Behind a stage light's heat sink, this part carries two circuit boards, 0.3 kg together, and separates cool intake air from warm exhaust. From the beam axis, seen from behind: the housing's bore is 191 mm across, with four hollow bands centred on the x and y axes, 56 mm wide, reaching a radius of 98.1 mm. An 80 mm square fan sits at the centre, its leads at +x, and must come out rearwards. M3 pillars stand at (±60.6, ±35). Each board has four spacers with 4.2 mm necks on a 95.2 x 44.5 mm grid, centred at (0, 44) and (0, -44). An M4 earth stud goes at (-58, 0). A harness with its plugs already on passes through a 10 mm grommet at (-34, -78). Allow 30 N for a drop. We need 20,000 a year.

One flat sheet can be both shelf and baffle. DC01 steel 1 mm thick takes clinched spacers and the earth stud, and a compound die cuts the whole outline and every hole in one stroke before powder coating. The coating would insulate the earth connections. Stud and spacers are therefore clinched into the bare steel first, and masks keep the coating off their threads, the spacers' ends and a 12 mm circle round the stud on the rear face. That costs some handwork on every sheet. The model below is the sheet with its holes; stud and spacers are bought parts, and a comment names the masked areas.

The disc is 189.6 mm across, with four ears 54 mm wide that fill the hollow bands. The gap at the rim is 0.8 mm, so little warm air returns to the fan. The square opening is 81 mm, 0.5 mm larger than the fan on each side, and a notch at +x takes its leads. That leaves 5 mm of steel between the opening and the spacer holes.

A plugged harness cannot be threaded through a 10 mm hole. A slot 6 mm wide therefore runs from the grommet's hole to the rim, and the harness is laid in from the side.

The part in FreeCAD (millimetres):

```python
"""Carrier. It fills the barrel and its hollow bands, so that the fan draws from the rear slots. The finished harness is laid in from the rim."""

import FreeCAD as App
import Part
from FreeCAD import Vector
from math import cos, radians, sin, sqrt

BARREL_R, WALL, BAND = 98, 2.4, 2.5  # four bands stand proud of the barrel
LUG_ANGLES = (60, 120, 240, 300)
M3_CLEAR = 3.4
POST_RING = 70
CARRIER_T = 1
SPACER_D = 4.2
STUD_D = 4
CARRIER_GAP, CARRIER_EAR, CARRIER_EARTH = 0.8, 54, (-58, 0)
CARRIER_D = 2 * (BARREL_R - WALL - CARRIER_GAP)
GROMMET_AT = (-34, -78)
GROMMET_HOLE = 10
HARNESS_SLOT = 6
FAN_SIDE = 80
FAN_PLAY = 0.5
FAN_NOTCH = 8
BAY_Y = 44
BAY_PITCH = (95.2, 44.5)


def polar(r, angle):
    return r * cos(radians(angle)), r * sin(radians(angle))


def grid(pitch, centre=(0, 0)):
    return [(centre[0] + i * pitch[0] / 2, centre[1] + j * pitch[1] / 2) for i in (-1, 1) for j in (-1, 1)]


POSTS = [polar(POST_RING, a) for a in LUG_ANGLES]
PILLARS = [(y, x) for x, y in POSTS]
BAY_SPACERS = grid(BAY_PITCH, (0, BAY_Y)) + grid(BAY_PITCH, (0, -BAY_Y))
CARRIER_HOLES = [(M3_CLEAR, PILLARS), (SPACER_D, BAY_SPACERS), (STUD_D, [CARRIER_EARTH])]


def upright_edges(shape):
    return [e for e in shape.Edges if e.BoundBox.ZLength > CARRIER_T / 2]


def fan_opening():
    """The fan comes out through it to the rear; its leads lie in the notch."""
    side = FAN_SIDE + 2 * FAN_PLAY
    opening = Part.makeBox(side, side, CARRIER_T, Vector(-side / 2, -side / 2, 0))
    notch = Part.makeBox(FAN_NOTCH, FAN_NOTCH, CARRIER_T, Vector(side / 2 - FAN_NOTCH / 2, -FAN_NOTCH / 2, 0))
    opening = opening.fuse(notch).removeSplitter()
    return opening.makeFillet(1.5, upright_edges(opening))


# a bar with an ear at each end, rounded to the bands
ear_r = CARRIER_D / 2 + BAND
ear_y = CARRIER_EAR / 2
ear_x = sqrt(ear_r**2 - ear_y**2)
a, b = Vector(-ear_x, -ear_y, 0), Vector(ear_x, -ear_y, 0)
c, d = Vector(ear_x, ear_y, 0), Vector(-ear_x, ear_y, 0)
outline = Part.Wire([
    Part.LineSegment(a, b).toShape(),
    Part.Arc(b, Vector(ear_r, 0, 0), c).toShape(),
    Part.LineSegment(c, d).toShape(),
    Part.Arc(d, Vector(-ear_r, 0, 0), a).toShape(),
])
ears = Part.Face(outline).extrude(Vector(0, 0, CARRIER_T))

# grommet hole, open to the rim through the harness slot
x, y = GROMMET_AT
grommet = Part.makeCylinder(GROMMET_HOLE / 2, CARRIER_T).fuse(
    Part.makeBox(2 * GROMMET_HOLE, HARNESS_SLOT, CARRIER_T, Vector(0, -HARNESS_SLOT / 2, 0))
)
grommet.Placement = App.Placement(Vector(x, y, 0), App.Rotation(Vector(1, 0, 0), Vector(x, y, 0)))

result = Part.makeCylinder(CARRIER_D / 2, CARRIER_T)
result = result.multiFuse([ears, ears.rotated(Vector(0, 0, 0), Vector(0, 0, 1), 90)])
result = result.cut(grommet).removeSplitter()
result = result.makeFillet(0.8, upright_edges(result))
result = result.cut(fan_opening())

# spacers and earth stud are clinched in before powder coating; masks keep their threads,
# the spacers' ends and a 12 mm circle round the stud on the rear face (z = CARRIER_T) bare
for d, places in CARRIER_HOLES:
    result = result.cut([Part.makeCylinder(d / 2, CARRIER_T, Vector(x, y, 0)) for x, y in places])

Part.show(result)
```
